Five plated brass blades form a battery's output, and one insulating piece must hold them in line. Take x = 0 at the outer face of the contact housing, positive inward, and z = 0 at the blades' mid-height.

The blades are 1.52 thick and 6.5 high, at y = 0, ±9 and ±18. Their tips reach x = –15 and their tails at least x = 8. Each has a 1.6 hole at x = 3. The two on either side form a pair joined at the back.

The housing's front wall runs from x = 0 to 2.8 and has an opening for the blades, about 39 wide and from the lid down to z = –4.4. The housing's inside is about 40 wide, and its lid closes at z = 4.1. The floor is at z = –12.4. You may let the piece up to 1.5 into each side wall, and up to 1.3 into the back of the front wall.

Docking pushes or pulls each blade with up to 12 N. The outer four carry 25 A each at up to 54.6 V, and the middle one is idle. The place gets wet. Yearly need: 30,000.

Separate slots and clips for five blades would add up their tolerances, so I mould the plate round the blades, which the mould itself holds at 9 mm pitch. Glass-filled nylon V0 keeps its shape near warm contacts and won't feed a flame.

The plate is 3 thick and centred on the holes at x = 3. Plastic flows through each hole and forms a pin of 2 mm2. Sheared on both sides by 12 N, it sees 3 MPa, so no blade relies on surface grip.

It is 41.6 wide, which leaves 2 mm of plastic outside the end blades and gives each end about 1 mm to sit in the housing's side walls. Its height is 10.5: up to the lid at z = 4.1, and 3.15 below the blades' lower edge. The outline has 0.6 degrees of draft each way from the blades' mid-height, where the mould parts.

CAD program (CadQuery, mm):

```python
"""Blade plate. Moulded round the five blades; its origin is level with their middle, at the back of the joined pairs, 10 mm inward of the housing's outer face."""

import cadquery as cq

RIB_DRAFT = 0.6
HOUSING_Z = 19
CONTACT_PITCH = 9
BLADE_T = 1.52
BLADE_H = 6.5
BLADE_Z = 14.9
PLATE, PLATE_AHEAD, KEY_HOLE = (3, 41.6, 10.5), 7, 1.6  # the blades are moulded into this plate


def plate_half(height):
    """Drafted block standing on the middle of the blades."""
    return (
        cq.Workplane("XY", origin=(-PLATE_AHEAD, 0, 0))
        .rect(*PLATE[:2])
        .extrude(height, taper=RIB_DRAFT)
    )


def blade():
    """The stretch of a blade that crosses the plate; the plate's plastic runs through the hole."""
    return (
        cq.Workplane("XZ", origin=(-PLATE_AHEAD, 0, 0))
        .rect(2 * PLATE[0], BLADE_H)
        .circle(KEY_HOLE / 2)
        .extrude(BLADE_T / 2, both=True)
    )


top = HOUSING_Z - BLADE_Z
plate = plate_half(top).union(plate_half(PLATE[2] - top).mirror("XY"))
for i in range(-2, 3):
    plate = plate.cut(blade().translate((0, i * CONTACT_PITCH, 0)))

result = plate
```
